Each end of a rover's aluminium axle tube, 77.8 mm outside and 72 mm inside, needs a joint that can be unbolted from the part beyond it. That part offers a 70 mm centring bore, at least 2.3 mm deep, and M8 screws on a 100 mm circle at 45° to the vertical, within an 86 mm square face; leads with 12 mm plugs run through the middle. The joint carries up to 240 N m of bending and 70 N m of twist, and sixteen are needed a year.

The joint must centre itself, bolt up and leave the middle open. I mill it from 6061 aluminium, which welds to the tube.

One face has a spigot of 69.96 mm, 2 mm high, for the centring bore. The other has a 78 mm socket, 3 mm deep, which holds the tube square while it is welded. A 64 mm hole between them lets the plugs through.

The plate is 86 mm square and 10 mm thick, with four 9 mm holes. The M8 heads end 43.5 mm from the centre and the tube 38.9 mm, which leaves 4.6 mm for the weld. In bending, two screws work against the opposite row, 71 mm away: 240 N m gives about 1.7 kN each, which is easy for M8. Two 4 mm holes in the edges locate the flange in the welding jig.

The part in OpenSCAD (millimetres):

```openscad
// Tube flange.

$fn = 192;

CLEAR_8 = 9;
SLIP = 0.04;
TUBE_D = 78;
TUBE_SOCKET = 3;
FLANGE = 86;
FLANGE_T = 10;
FLANGE_PCD = 100;
SPIGOT_D = 70;
SPIGOT_H = 2;
DUCT_D = 64;
TOOLING_D = 4;
SIDES = [-1, 1];

CORNER_R = 3;
SPIGOT_CHAMFER = 0.5;
EPS = 0.01;

module circle_of(d, count, start = 0, z = 0) {
    for (k = [0 : count - 1])
        rotate([0, 0, start + k * 360 / count])
            translate([d / 2, 0, z])
                children();
}

// Hole down from the origin.
module drill(d, depth) {
    translate([0, 0, -depth])
        cylinder(d = d, h = depth + EPS);
}

module spigot() {
    r = (SPIGOT_D - SLIP) / 2;
    rotate_extrude()
        polygon([
            [0, -SPIGOT_H],
            [r - SPIGOT_CHAMFER, -SPIGOT_H],
            [r, -SPIGOT_H + SPIGOT_CHAMFER],
            [r, EPS],
            [0, EPS]
        ]);
}

difference() {
    union() {
        linear_extrude(FLANGE_T)
            offset(r = CORNER_R)
                square(FLANGE - 2 * CORNER_R, center = true);
        spigot();
    }

    translate([0, 0, FLANGE_T]) {
        drill(TUBE_D, TUBE_SOCKET);
        drill(DUCT_D, FLANGE_T + SPIGOT_H + EPS);
    }

    circle_of(FLANGE_PCD, 4, 45, FLANGE_T)
        drill(CLEAR_8, FLANGE_T + EPS);

    for (s = SIDES)
        translate([0, s * FLANGE / 2, (FLANGE_T - TUBE_SOCKET) / 2])
            rotate([-s * 90, 0, 0])
                drill(TOOLING_D, TOOLING_D);
}
```
